Operators undo this union nut by hand, often in greasy gloves, to clean a paste dispenser. It clamps a removable barrel up into the pump and holds it against 450 N when the nozzle blocks.

Measure from the lower end of the pump's boss.
- **Boss:** M24 x 1.5 male, threaded from 0 to +12, with a relief above it. The pump's underside begins at +15 and is 30 mm across there.
- **Barrel:** 22 mm collar, from -0.3 to -12.5; the nut pushes on its lower face. Below this is a thread relief 3 mm long, which should not show.
- **Nozzle:** 18.4 mm collar, starting at -12.5; it is screwed on with the nut in place.

No torque comes from the pump. Wet surroundings; 300 pieces a year.

Grip in greasy gloves decides the outside. The nut is 30 mm across, flush with the pump's edge, and 30 mm long, with a diamond knurl of 40 crossed grooves each way, 0.2 mm deep. It is turned from 6061-T6 bar, with the knurl cut on the lathe, and anodised.

The M24 x 1.5 thread takes the upper 15 mm, and the nut stops 0.5 mm short of the pump, so it clamps the barrel and not the body. A 22.5 mm bore clears the collar.

At the bottom a 3 mm lip pushes on the collar. In shear it sees 450 / (π x 22.5 x 3) = 2 MPa. Its thickness also hides the barrel's thread relief. The 19.5 mm opening leaves 0.55 mm round the nozzle's collar. A 3 mm chamfer ends the nut toward the nozzle.

The part in CadQuery (millimetres):

```python
"""Knurled nut. z = 0 is its upper face, 14.5 mm above the lower end of the pump's boss; the nut extends down from there."""

import cadquery as cq
from math import pi

EDGE = 0.3  # broken edges
LEAD_IN = 0.5  # chamfer at bores and spigots
BOSS_D = 24
BOSS_L = 15
RELIEF_W = 3
NUT_D = 30
NUT_L = 30
NUT_CHAMFER = 3
NUT_MOUTH = 19.5
KNURL_STARTS, KNURL_LEAD, KNURL_DEPTH, KNURL_TIP, KNURL_LAND = 40, 140, 0.2, 0.24, 0.04  # diamond knurl: crossed grooves, 90 degrees in a section along the axis and 58 square to the groove
NUT_BORE, NUT_LIP = 22.5, 3  # the lip hides the barrel's thread relief, so that only thread shows below the nut


def turned(*corners):
    """Round piece, from the corners of its half section as (diameter, z)."""
    half = cq.Workplane("XZ").polyline([(d / 2, z) for d, z in corners]).close()
    return half.revolve(360, (0, 0, 0), (0, 1, 0))


relief, root, rise = BOSS_D + LEAD_IN, NUT_D - 2 * KNURL_DEPTH, KNURL_LEAD / KNURL_STARTS
foot, high = root / 2 - KNURL_TIP / 4, rise / 2 - KNURL_TIP / 4
wide, rows = high * pi * root / KNURL_LEAD, int(2 * (NUT_L - NUT_CHAMFER) / rise) + 2

# one diamond: a pyramid on a rhombus, pointing outwards
base = [(foot, wide, 0), (foot, 0, high), (foot, -wide, 0), (foot, 0, -high)]
apex = (foot + high, 0, 0)
outlines = [base] + [[base[i - 1], base[i], apex] for i in range(4)]
faces = [cq.Face.makeFromWires(cq.Wire.makePolygon(points, close=True)) for points in outlines]
diamond = cq.Solid.makeSolid(cq.Shell.makeShell(faces))

# one column of the diamonds that the crossed grooves leave standing
diamonds = [
    diamond.moved(cq.Location((0, 0, -row * rise / 2), (0, 0, 1), 0 if row % 2 else 180 / KNURL_STARTS))
    for row in range(rows)
]
top, bottom = -LEAD_IN - KNURL_LAND, NUT_CHAMFER - NUT_L + KNURL_LAND
column = cq.Workplane(obj=cq.Compound.makeCompound(diamonds)).intersect(
    turned((2 - NUT_D, top + 1), (-NUT_D, top), (-NUT_D, bottom), (2 - NUT_D, bottom - 1))
)

nut = turned(
    (0, 0), (NUT_D - 2 * LEAD_IN, 0), (root, KNURL_DEPTH - LEAD_IN), (root, NUT_CHAMFER - KNURL_DEPTH - NUT_L),
    (NUT_D - 2 * NUT_CHAMFER, -NUT_L), (0, -NUT_L),
).cut(turned(
    (0, 0), (relief, 0), (BOSS_D, -LEAD_IN / 2), (BOSS_D, -BOSS_L), (relief, -BOSS_L), (relief, -BOSS_L - RELIEF_W),
    (NUT_BORE, -BOSS_L - RELIEF_W), (NUT_BORE, NUT_LIP - NUT_L), (NUT_MOUTH, NUT_LIP - NUT_L),
    (NUT_MOUTH, EDGE - NUT_L), (NUT_MOUTH + 2 * EDGE, -NUT_L), (0, -NUT_L),
))
knurl = cq.Workplane("XY").newObject([
    column.val().moved(cq.Location((0, 0, 0), (0, 0, 1), i * 360 / KNURL_STARTS))
    for i in range(KNURL_STARTS)
])

result = nut.union(knurl, clean=False)
```
